At the tip of each drone arm a rotor unit has to sit on a round tube. Datum: the arm's axis under the rotor, x outward, z up.

- The phenolic laminate tube is 40 mm outside and 36 inside, and ends at x 31.5.
- The rotor unit's flat underside is 57 mm wide and lies at z 23. It has M3 threads at x -40 and 38, y ±25.
- Leads rise from the tube into it through a 16 mm hole at x -20.
- A round end cap closes the outer end. Its 40 mm spigot reaches from x 32 to its shoulder at x 52, and M3 screws hold it from both sides at x 37.
- A small foot, 12 mm long, hangs below at x 46 on an M3 screw.
- Loads: 165 N upward and 11.4 N m about the rotor's axis. The rotor must never turn round the tube.
- Quantity: 600 a year.

Tube grip, flat seat and clamping ears all run along the arm, so one section holds them. 600 pieces of 98 mm use 59 m a year, and an extruded 6063-T6 profile saves milling each from a block.

The ring is 44 mm outside with a 40.1 mm bore. A 57 mm wide saddle, 2.5 mm thick, sits on it over a 26 mm web. Each saddle screw lifts with 41 N, 12 mm outside the web, which over about 20 mm of length is 24 MPa.

The section is slit 2 mm wide underneath, last of all so that it stays round while it is machined. Three M3 screws pinch the ears. Friction alone might let the rotor creep round, so two 3 mm dowels pass through one ear into the tube's wall.

The ears stop at x 24, clear of the foot. The ring runs on to x 52 and takes the end cap's spigot in the same bore.

CAD program (CadQuery, mm):

```python
"""Motor clamp."""

import cadquery as cq

BOTH = (1, -1)
CLEAR = {2.5: 2.9, 3: 3.4, 4: 4.5, 5: 5.5}  # ISO 273 medium clearance holes
CLAMP_FIT = 0.1  # the clamp's bore is this much wider than the tube

ARM_D = 40
CLAMP_X, CLAMP_D, SADDLE_Z, SADDLE_T, EAR_Z, EAR_W, EAR_END, SLIT = (-46, 52), 44, 23, 2.5, -30, 13, 24, 2
CLAMP_SLOTS, SLOT_FLOOR = (-25, 21), 16
PINCH_X, PINCH_Z = (-40, -3, 19), -26
KEY_X = (-17, 11)
KEY_Y = (EAR_W + SLIT) / 4
KEY_D = 3
WIRE_X = -20
WIRE_HOLE = 16
CASE_W = 57
SADDLE_BOLTS = [(x, s * 25) for x in (-40, 38) for s in BOTH]
SIDE_SCREWS = (37, -10, 7)
FOOT_X = 46


def block(x, y, z):
    """A box between these pairs of coordinates."""
    return cq.Workplane("XY", origin=(x[0], y[0], z[0])).box(x[1] - x[0], y[1] - y[0], z[1] - z[0], centered=False)


def clamp_section():
    """The extrusion of the motor clamp, in y and z."""
    length = CLAMP_X[1] - CLAMP_X[0]
    end = cq.Workplane("YZ", origin=(CLAMP_X[0], 0, 0))
    return (
        end.circle(CLAMP_D / 2).extrude(length)
        .union(block(CLAMP_X, (-CASE_W / 2, CASE_W / 2), (SADDLE_Z - SADDLE_T, SADDLE_Z)))
        .union(block(CLAMP_X, (-13, 13), (SADDLE_Z - 10, SADDLE_Z)))
        .union(block(CLAMP_X, (-EAR_W / 2, EAR_W / 2), (EAR_Z, 0)))
        .edges("|X")
        .filter(lambda e: 1 < abs(e.Center().y) < 14 and e.Center().z < SADDLE_Z - 1)
        .fillet(1)
        .cut(end.circle((ARM_D + CLAMP_FIT) / 2).extrude(length))
    )


clamp = (
    clamp_section()
    .cut(block((EAR_END, CLAMP_X[1]), (-EAR_W, EAR_W), (EAR_Z, -CLAMP_D / 2)))
    .cut(block(CLAMP_X, (-SLIT / 2, SLIT / 2), (EAR_Z, 0)))
)
for s in BOTH:
    clamp = clamp.cut(
        cq.Workplane("XZ", origin=(0, -s * SLOT_FLOOR, 0))
        .pushPoints([(x, 0) for x in CLAMP_SLOTS])
        .slot2D(20, 4.2, 90)
        .extrude(s * 10)
    )

# saddle bolts and the hole for the wires
clamp = clamp.cut(
    cq.Workplane("XY", origin=(0, 0, SADDLE_Z)).pushPoints(SADDLE_BOLTS).circle(CLEAR[3] / 2).extrude(-SADDLE_T)
)
clamp = clamp.cut(cq.Workplane("XY").center(WIRE_X, 0).circle(WIRE_HOLE / 2).extrude(SADDLE_Z))

# screws through the wall of the tube, on both sides and at the foot
clamp = clamp.cut(
    cq.Workplane("XZ").pushPoints([(x, 0) for x in SIDE_SCREWS]).circle(CLEAR[3] / 2).extrude(CLAMP_D, both=True)
)
clamp = clamp.cut(cq.Workplane("XY").center(FOOT_X, 0).circle(CLEAR[3] / 2).extrude(-CLAMP_D))

# pinch screws: clearance in one ear, thread in the other
pinch = cq.Workplane("XZ").pushPoints([(x, PINCH_Z) for x in PINCH_X])
clamp = clamp.cut(pinch.circle(CLEAR[3] / 2).extrude(EAR_W))
clamp = clamp.cut(pinch.circle(3 / 2).extrude(-EAR_W))

# reamed holes for the keys
clamp = clamp.cut(
    cq.Workplane("XY", origin=(0, 0, EAR_Z))
    .pushPoints([(x, KEY_Y) for x in KEY_X])
    .circle((KEY_D - 0.02) / 2)
    .extrude(11)
)

result = clamp
```
